The back of a robot's calf is closed by a cover in two lengths, and this is the upper one, needed 80 times a year. From the knee axis, with x forward and z up, the calf's surface lies at x = -42, -56, -66 and -75 for z = -56, -90, -122 and -160; the side shells leave an opening right across the back whose front edge runs from x = -26.7 at z = -60 to x = -46.7 at z = -96.5, and below that only a slot 21 mm wide. The lower length joins on at z = -168, and the shin frame has a backward-facing M3 thread at x = -32, y = 0, z = -146; the thigh folds down close behind the calf, so nothing may stand out from the surface.

The opening gives a T: a curved pad across the top of the calf and a narrow strip down the middle. The strip is 20 mm wide, which leaves 0.5 mm on each side of the slot, and the pad has the same seam to the side shells. The outside stays on the calf's surface, because the thigh comes close when the knee folds.

The only thread lies behind the strip, so the post stands there, 10 mm across and almost 40 long. Its M3 screw sits deep in the hollow post on a 3 mm floor, with no head outside. The lower length is bonded on at z = -168, and its own fixing steadies the strip below the post. Above the post a bare strip of 20 x 2.4 mm would be too weak: the pad's top edge stands 81 mm higher, so a hand that pulls it back with 10 N would put 10 x 81 / (20 x 2.4² / 6) = 42 MPa into a resin that breaks at about 50, and each newton would bend the edge out by about 3 mm. So a rib runs down the middle of the strip's inside, 4 mm thick and at least 8 mm deep, from the post up into the pad as far as z = -80; this brings the stress in the strip down to about 8 MPa and the bend to about 0.4 mm per newton.

Resin printing makes the double curve, the 2.4 mm wall and the long hollow post in one piece without tooling.

CAD program (build123d, mm):

```python
"""Upper calf cover."""

import math
from bisect import bisect
from functools import cache
from itertools import accumulate
from build123d import *

CLEARANCE = {2: 2.4, 2.5: 2.9, 3: 3.4, 4: 4.5, 5: 5.5, 6: 6.6}  # ISO 273 medium
COUNTERBORE = {2: 4.4, 2.5: 5.2, 3: 6.5, 4: 8, 5: 10, 6: 12}
FAR = 400
WALL = 2.4
BOND = 0.05
POST_D, POST_FLOOR = 10, 3
CALF_JOINT = -168
SHIN_ROWS = ((-452, -62, 33, 37, 3, 4, -8), (-402, -64, 38, 38, 3, 4, -8), (-350, -66, 36, 39, 3.2, 4, -10), (-305, -68, 41, 44, 2.9, 4, -12), (-258, -70, 50, 53, 2.9, 3.6, -8),
             (-200, -74, 68, 58, 3, 3.3, 2), (-160, -75, 78, 59, 2.8, 3, 8), (-122, -66, 88, 58, 2.5, 3.2, 12), (-90, -56, 93, 56, 2.3, 3.3, 16), (-56, -42, 95, 53, 2.2, 2.8, 20),
             (-16, -30, 93, 50, 2.2, 2.5, 24), (24, -20, 84, 46, 2.2, 2.5, 26), (52, -10, 70, 40, 2.2, 2.5, 28))
SHOE_ROWS = ((-89, -138, -100, 10, 2.6, 4, -122), (-84, -146, -62, 25, 3, 5, -121), (-72, -150, -46, 36, 3.6, 6, -120), (-35, -150, -42, 42, 3.6, 6, -120), (20, -150, -40, 45, 2.8, 6, -120),
             (60, -148, -50, 49, 2.3, 6, -119), (100, -139, -63, 50, 2.3, 6, -117), (135, -131, -75, 46, 2.4, 5, -113), (165, -121, -81, 35, 2.5, 4, -107), (181, -114, -94, 19, 2.3, 3, -106),
             (186, -109, -103, 6, 2, 2, -106))
HAND_ROWS = ((-88, -43, 34, 14, 6, 6, 0), (-66, -44, 35, 14.5, 6, 6, 0), (-34, -42, 34, 16, 5, 6, 0))
FINGERTIP_ROWS = ((-42, 2, 5, 2, 2, 2, 3.5), (-40, -1.5, 7, 5, 2.3, 2.3, 3), (-34, -4, 7.5, 7, 2.8, 2.5, 2), (-22, -6.5, 7, 7.8, 3, 2.6, 0), (-8, -6.8, 6.5, 8.2, 3.2, 3, 0))
HAND_Y = -3  # the hand's cover lies this far toward its back
SHIN_EDGE = ((60, 42), (56, -18, 6), (25, -53, 6), (-27, -60), (-100, -60), (-100, -196), (-65, -196), (-50, -240), (-35, -254, 10), (-30, -388), (-14, -408, 14), (-18, -438, 8),
             (0, -446, 16), (21, -433, 14), (30, -407), (120, -407), (120, 42))
CALF_PADS = (((-24, -54), (-47, -96), (-110, -96), (-110, -54)), ((-60, -181), (-35, -250), (-110, -250), (-110, -181)))
WAYS = {"x": Vector(1, 0, 0), "y": Vector(0, 1, 0), "z": Vector(0, 0, 1)}
X, Y, Z = WAYS.values()
PLANES = {"x": Plane.YZ, "y": Plane.XZ, "z": Plane.XY}
HANGING = (Align.CENTER, Align.CENTER, Align.MAX)
CUT, KEEP = Mode.SUBTRACT, Mode.INTERSECT


def seat(at, way):
    """A place on a face; its z points out of the work, as a screw's does."""
    return Location(Plane(at, x_dir=Y if abs(Vector(way).X) > 0.9 else X, z_dir=way))


def outline(*corners, grow=0.0):
    """A polygon; a corner's third number rounds it."""
    with BuildSketch() as sketch:
        Polygon(*[corner[:2] for corner in corners], align=None)
        for u, v, radius in (corner for corner in corners if len(corner) > 2):
            fillet(sketch.vertices().sort_by_distance((u, v, 0))[0], radius)
        if grow:
            offset(amount=grow, kind=Kind.INTERSECTION)
    return sketch.sketch


def box(u0, u1, v0, v1, radius=0.0, grow=0.0):
    return outline(*[(u, v, radius) if radius else (u, v) for u, v in ((u0, v0), (u1, v0), (u1, v1), (u0, v1))], grow=grow)


def slab(sketch, axis, start=-FAR, end=FAR, mode=Mode.ADD):
    """Extrudes a sketch along x (drawn in y, z), y (drawn in x, z) or z, between two places."""
    start, end = sorted((start, end))
    extrude(Pos(WAYS[axis] * start) * (PLANES[axis] * sketch), amount=end - start, dir=WAYS[axis], mode=mode)


def holes(seats, d, depth):
    with Locations(*seats):
        Cylinder(d / 2, depth, align=HANGING, mode=CUT)


def counterbored(seats, d, grip, sunk):
    """The seats are where the heads bear."""
    holes(seats, CLEARANCE[d], grip)
    holes([place * Pos(0, 0, sunk) for place in seats], COUNTERBORE[d], sunk)


def below(seats, depth):
    return [place * Pos(0, 0, -depth) for place in seats]


def section(z, back, front, half, full_front, full_back, mid):
    """The outline across a link: two superellipses that meet on the widest line."""
    edges, fine_steps, spans = [], 200, 10
    for reach, power in ((front - mid, full_front), (back - mid, full_back)):
        turns = [k * math.pi / fine_steps for k in range(fine_steps + 1)]
        fine = [(mid + reach * round(math.sin(t), 12) ** (2 / power), half * math.copysign(abs(math.cos(t)) ** (2 / power), math.cos(t))) for t in turns]
        run = [0, *accumulate(math.dist(a, b) for a, b in zip(fine, fine[1:]))]
        spots = [(bisect(run, s := run[-1] * k / spans) - 1, s) for k in range(1, spans)]
        between = [[p + (q - p) * (s - run[i]) / (run[i + 1] - run[i]) for p, q in zip(fine[i], fine[i + 1])] for i, s in spots]
        ways = [X * (way * math.copysign(run[-1] / spans, reach)) for way in (1, -1)]
        edges.append(Edge.make_spline([Vector(*p, z) for p in (fine[0], *between, fine[-1])], ways, parameters=list(range(spans + 1)), scale=False))
    return Wire(edges)


def even(rows):
    """Rows at even steps, on curves that pass through the given ones and never overshoot them."""
    steps = [math.hypot(b[0] - a[0], max(abs(v - u) for u, v in zip(a[1:4], b[1:4]))) for a, b in zip(rows, rows[1:])]
    rates = [[(v - u) / h for u, v in zip(a, b)] for a, b, h in zip(rows, rows[1:], steps)]
    slopes = [rates[0], *([2 * p * q / (p + q) if p * q > 0 else 0 for p, q in zip(a, b)] for a, b in zip(rates, rates[1:])), rates[-1]]
    out, count = [], round(2.2 * len(rows))
    for i in range(count):
        s, k = i * sum(steps) / (count - 1), 0
        while k < len(steps) - 1 and s > steps[k]:
            s, k = s - steps[k], k + 1
        t, h = s / steps[k], steps[k]
        out.append([(1 + 2 * t) * (1 - t) ** 2 * a + t * (1 - t) ** 2 * h * p + t * t * (3 - 2 * t) * b + t * t * (t - 1) * h * q
                    for a, b, p, q in zip(rows[k], rows[k + 1], slopes[k], slopes[k + 1])])
    return out


def sunk_rows(rows, depth):
    """The rows of the surface that lies depth under the skin (above it, if negative)."""
    rows, out = even(rows), []
    for k, row in enumerate(rows):
        a, b = rows[max(k - 1, 0)], rows[min(k + 1, len(rows) - 1)]
        flares = [way * (b[i] - a[i]) / (b[0] - a[0]) for i, way in ((1, -1), (2, 1), (3, 1))]
        least = min(flares, key=abs) if min(flares) * max(flares) > 0 else 0
        rise = depth * ({0: 1, len(rows) - 1: -1}.get(k) or least / math.hypot(1, least))
        back, front, side = (depth * math.hypot(1, flare) - flare * rise for flare in flares)
        out.append((row[0] + rise, row[1] + back, row[2] - front, row[3] - side, *row[4:]))
    return [out[0], *(row for row in out[1:-1] if out[0][0] + 0.3 < row[0] < out[-1][0] - 0.3), out[-1]]


@cache
def body(rows, depth=0.0):
    """A smooth solid through the rows. The shoe's lies along x, the hand's toward its back."""
    at = {SHOE_ROWS: Plane((0, 0, 0), x_dir=Z, z_dir=X), FINGERTIP_ROWS: Plane((0, 0, 0), x_dir=Y, z_dir=Z), HAND_ROWS: Plane((0, HAND_Y, 0))}.get(rows, Plane.XY)
    return Solid.make_loft([at * section(*row) for row in sunk_rows(rows, depth)])


@cache
def skin(rows, proud=0.0, sunk=0.0):
    """The wall of a cover. Trim stands proud of it; a cover that is lapped by another lies sunk."""
    return body(rows, sunk - proud).cut(body(rows, sunk + WALL))


OPEN = (-2 * FAR, 2 * FAR)


def over(place):
    return place, OPEN[1]


def pillars(rows, seats, d=POST_D, sunk=0.0):
    """Pillars from the frame out to the cover's wall."""
    add([body(rows, sunk + WALL / 2) & Solid.make_cylinder(d / 2, FAR, Plane(place)) for place in seats])


def posts(rows, seats, screw=3, d=POST_D, sunk=0.0):
    """Hollow pillars: the screw goes in from outside and bears on their floor."""
    pillars(rows, seats, d, sunk)
    counterbored(below(seats, -POST_FLOOR), screw, POST_FLOOR, FAR)


CALF_SEATS = [seat((-32, 0, -146), -X), seat((-40, 0, -190), -X)]
CALF_HALF = 10
CALF_RIB, CALF_RIB_T = ((-62, -146), (-40.5, -80), (-90, -80), (-90, -146)), 4  # seen from the side; the wall bounds it behind


@cache
def whole_shin():
    with BuildPart() as shell:
        add(skin(SHIN_ROWS))
        slab(outline(*SHIN_EDGE), "y", mode=KEEP)
    return shell.part


def calf_rib():
    """Stiffens the strip between the post and the upper pad."""
    with BuildPart() as rib:
        add(body(SHIN_ROWS, WALL / 2))
        slab(outline(*CALF_RIB), "y", -CALF_RIB_T / 2, CALF_RIB_T / 2, KEEP)
    return rib.part


@cache
def calf_cover():
    with BuildPart() as shell:
        for pad in CALF_PADS:
            slab(outline(*pad), "y")
        slab(box(-100, -50, -230, -70), "y", -CALF_HALF, CALF_HALF)
        add(whole_shin(), mode=KEEP)
        add(calf_rib())  # before the posts, whose bores pass through its foot
        posts(SHIN_ROWS, CALF_SEATS)
    return shell.part


cover = calf_cover()
x = OPEN
y = OPEN
z = over(CALF_JOINT)

(x0, x1), (y0, y1), (z0, z1) = ((low + BOND / 2, high - BOND / 2) for low, high in (x, y, z))
with BuildPart() as part:
    add(cover)
    slab(box(x0, x1, y0, y1), "z", z0, z1, KEEP)

result = part.part
```
